A side cover closes the middle of a transport vehicle, over its battery plugs and main switch. One person takes it off with one tool. Lengths run from the vehicle's middle, plus to the left as one faces the cover; heights run from the floor, widths from its centre line.

- Neighbouring hoods begin at ±471 mm; their outer face is at 500 and their top at 280.
- Above and inside, an upright wall stands at 410.
- Steel ears carry the cover's top edge at height 277 and have M8 threads at ±440, height 235. Threads scatter by 1 mm. Round the threads the ears are packed with shims out to 497, less up to 0.5 of play.
- Bumpers run along the side up to height 66, but leave the middle open between ±100; there the cover should close the gap down to about 40.
- The switch stays on the frame. Its 50 mm knob comes through at +300, height 130, and stands out 22 mm.
- 60 a year.

The door must leave sideways, past a knob that stays behind. So it is one L of 3 mm DC01, laser-cut and bent once: a front 938 mm long and a top flange that lies on the ears. The ears carry its weight of about 7 kg while the two M8 screws are put in, so one person can fit it.

The flange ends 1.5 mm short of the upright wall, and the front 2 mm short of each hood. The knob gets a 55 mm hole, 2.5 mm clear all round. The screws get 10 mm holes, for the scatter of the ears.

Over most of its length the front ends at height 67, just above the bumpers. Between them a tab 196 mm wide reaches down to 42 and closes the gap. Powder coat finishes it to match the hoods.

CAD program (build123d, mm):

```python
"""Switch door, in its place on the vehicle: x from the centre line, y from the middle, z from the floor.
The plane LEFT counts lengths the other way, so the switch's +300 is -300 there."""

from build123d import *

BODY_X = 500
SKIN, SKIN_Z, LEDGE_Z = 3, 67, 280
SEAM_Y, SEAM = 470, 1  # doors meet hoods
DOOR_SCREW_Y = 440
COVER_SCREW_Z = 235
TAB_Y, TAB_Z = 100, 42  # the doors reach down between the bumpers
TIER_X = 410
LEDGE_GAP = 1.5
COVER_HOLE = 10
ISOLATOR_AT, KNOB_D = (-300, 130), 50
LEFT = Plane((-BODY_X, 0, 0), (0, -1, 0), (-1, 0, 0)).location
ALONG_Y = Plane.XZ.location  # x across, y up, z toward the front


def grid(dx, dy, at=(0, 0)):
    """The corners of a rectangle."""
    return [(at[0] + i * dx / 2, at[1] + j * dy / 2) for j in (-1, 1) for i in (-1, 1)]


def pair(dx, at=(0, 0)):
    return [(at[0] - dx / 2, at[1]), (at[0] + dx / 2, at[1])]


def shape(points, radii=0.0):
    """A sketch through the points; radii: one for all corners, or one each."""
    radii = list(radii) if isinstance(radii, (list, tuple)) else [radii] * len(points)
    if sum(a[0] * b[1] - b[0] * a[1] for a, b in zip(points, points[1:] + points[:1])) < 0:
        points, radii = points[::-1], radii[::-1]
    with BuildSketch() as sketch:
        Polygon(*points, align=None)
        for point, radius in zip(points, radii):
            if radius:
                fillet(sketch.vertices().sort_by_distance((*point, 0))[0], radius)
    return sketch.sketch


def oblong(w, h, r=0.0, at=(0, 0)):
    a, b, d, c = grid(w, h, at)
    return shape([a, b, c, d], r)


def bent(points, t, r):
    """The section of a bent sheet. The points follow one face, the metal lies to their left, r is the inside radius."""
    ways = [(Vector(b) - Vector(a)).normalized() for a, b in zip(points, points[1:])]
    lefts = [Vector(-w.Y, w.X) for w in ways]
    offsets = [lefts[0], *((a + b) / (1 + a.dot(b)) for a, b in zip(lefts, lefts[1:])), lefts[-1]]
    other = [tuple(Vector(p) + o * t)[:2] for p, o in zip(points, offsets)]
    outside = [a.cross(b).Z > 0 for a, b in zip(ways, ways[1:])]
    return shape([*points, *other[::-1]], [0, *(r + t * o for o in outside), 0, 0, *(r + t * (not o) for o in outside[::-1]), 0])


def raised(sketch, z0, z1, on=Location(), mode=Mode.ADD):
    """Extrudes a sketch from z0 to z1 above a plane."""
    place = on * Pos(0, 0, z0)
    extrude(place * sketch, amount=z1 - z0, dir=Plane(place).z_dir, mode=mode)


def pocket(sketch, z0, z1, on=Location()):
    raised(sketch, z0, z1, on, Mode.SUBTRACT)


def boss(d, z0, z1, at=((0, 0),), on=Location(), mode=Mode.ADD):
    with Locations(*[on * Pos(x, y, (z0 + z1) / 2) for x, y in at]):
        Cylinder(d / 2, z1 - z0, mode=mode)


def holes(d, z0, z1, at=((0, 0),), on=Location()):
    boss(d, z0, z1, at, on, Mode.SUBTRACT)


def door():
    """Drawn on the side at -x."""
    half = SEAM_Y - SEAM
    raised(bent([(-TIER_X - LEDGE_GAP, LEDGE_Z), (-BODY_X, LEDGE_Z), (-BODY_X, TAB_Z)], SKIN, SKIN), -half, half, ALONG_Y)
    for s in (-1, 1):
        pocket(oblong(2 * (half - TAB_Y + 2), 2 * (SKIN_Z - TAB_Z), 3, (s * half, TAB_Z)), -SKIN, 0, LEFT)
    holes(COVER_HOLE, -SKIN, 0, pair(2 * DOOR_SCREW_Y, (0, COVER_SCREW_Z)), LEFT)


with BuildPart() as p:
    door()
    holes(KNOB_D + 5, -SKIN, 0, [ISOLATOR_AT], LEFT)

result = p.part
```
